This part fixes a swivelling trailer jack to the side of a box tongue 51, 76, 102 or 127 mm high, with M10 bolts and 21 mm washers above and below the tongue. Measure from the pivot's centre on the face where the jack's flat bracket turns. A sleeve 65 mm across passes through there, with a flange 68 mm across and 2 mm thick behind. A 12.7 mm lock pin, 40 mm across and 40 mm up from the pivot, reaches 7.5 mm behind the face and must find a hole every quarter turn. The bracket's corners sweep a radius of 81 mm, over the bolts. The load is up to 8.4 kN across the pivot, 543 N·m prying the bracket off the face, and 4.6 kN sideways at the lock pin. It lives outdoors, and 60,000 are needed a year.

Bolts inside the bracket's sweep mean that the turning face must stand proud of the bolt seats. I draw the middle of a 5 mm S355 sheet up by 17 mm. This gives room for bolt heads in front, and for the pin's tip and the sleeve's flange behind. The walls slope at 72 degrees with rounded bends, so that the sheet draws and leaves the die. All holes are pierced afterwards, which keeps them true.

The plate is 150 by 180 mm. Two rows of 11 mm holes, 146 mm apart, leave 135 mm clear for the tallest tongue. Along each row the holes sit at 60, -7, -33.5 and -60 mm. With the plate turned a quarter, they leave 56, 82 or 109 mm for the other three. Four 13.2 mm lock holes at 40 by 40 mm serve every position. The lock pin's 4.6 kN bears on 12.7 × 5 mm, which is 72 MPa. The plate is zinc plated after the sleeve is welded in.

CAD program (CadQuery, mm):

```python
"""Mounting plate."""

from math import radians, sqrt, tan
import cadquery as cq

PLATE_W, PLATE_H, PLATE_T, PLATE_CORNER = 150, 180, 5, 10
BOSS_DEPTH, BOSS_H, BOSS_CORNER_X, BOSS_SLOPE, BOSS_BEND = 17, 106, 47, 72, 5
BOLT_HOLE, BOLT_ROW = 11, 73  # for 3/8 in or M10 bolts with washers of 21, above and below a 5 in tongue
BOLT_XS = (60, -7, -33.5, -60)  # turned a quarter, the plate fits 2 to 4 in tongues
PIVOT_HOLE = 65.5
LOCK = 40  # pull pin from the pivot, across and up
LOCK_HOLE = 13.2
BOLT_HOLES = [(x, y) for y in (BOLT_ROW, -BOLT_ROW) for x in BOLT_XS]
LOCK_HOLES = [(x, y) for y in (LOCK, -LOCK) for x in (LOCK, -LOCK)]


def plate_form(inset):
    """The solid behind the mounting plate's front, less an even inset."""
    slope, reach = radians(BOSS_SLOPE), PLATE_W / 2 + BOSS_DEPTH
    foot, base = BOSS_DEPTH / tan(slope) - inset * tan(slope / 2), -BOSS_DEPTH - inset

    # the raised middle narrows toward both sides and runs out there
    x, y = reach + foot, BOSS_H / 2 + foot
    corner = reach - BOSS_CORNER_X + (2 - sqrt(2)) * foot
    x_in, y_in = x - corner, y - corner
    outline = [
        (x, -y_in), (x, y_in), (x_in, y), (-x_in, y),
        (-x, y_in), (-x, -y_in), (-x_in, -y), (x_in, -y), (x, -y_in),
    ]
    profile = cq.Sketch().polygon(outline).vertices().fillet(PLATE_CORNER + foot)
    boss = (
        cq.Workplane("XY", origin=(0, 0, base))
        .placeSketch(profile)
        .extrude(BOSS_DEPTH, taper=90 - BOSS_SLOPE)
    )
    foot_edges = cq.selectors.BoxSelector(
        (-x - 1, -y - 1, base - 1), (x + 1, y + 1, base + 1), boundingbox=True
    )
    return (
        cq.Workplane("XY")
        .box(1.5 * PLATE_W, 1.5 * PLATE_H, BOSS_DEPTH - inset, centered=(True, True, False))
        .translate((0, 0, -2 * BOSS_DEPTH))
        .union(boss)
        .edges(foot_edges)
        .fillet(BOSS_BEND + inset)
        .faces(">Z")
        .edges()
        .fillet(BOSS_BEND + PLATE_T - inset)
    )


blank = (
    cq.Workplane("XY")
    .rect(PLATE_W, PLATE_H)
    .extrude(-2 * BOSS_DEPTH)
    .edges("|Z")
    .fillet(PLATE_CORNER)
)

plate = (
    plate_form(0)
    .cut(plate_form(PLATE_T))
    .intersect(blank)
    .pushPoints([(0, 0)])
    .hole(PIVOT_HOLE)
    .pushPoints(BOLT_HOLES)
    .hole(BOLT_HOLE)
    .pushPoints(LOCK_HOLES)
    .hole(LOCK_HOLE)
)

result = plate
```
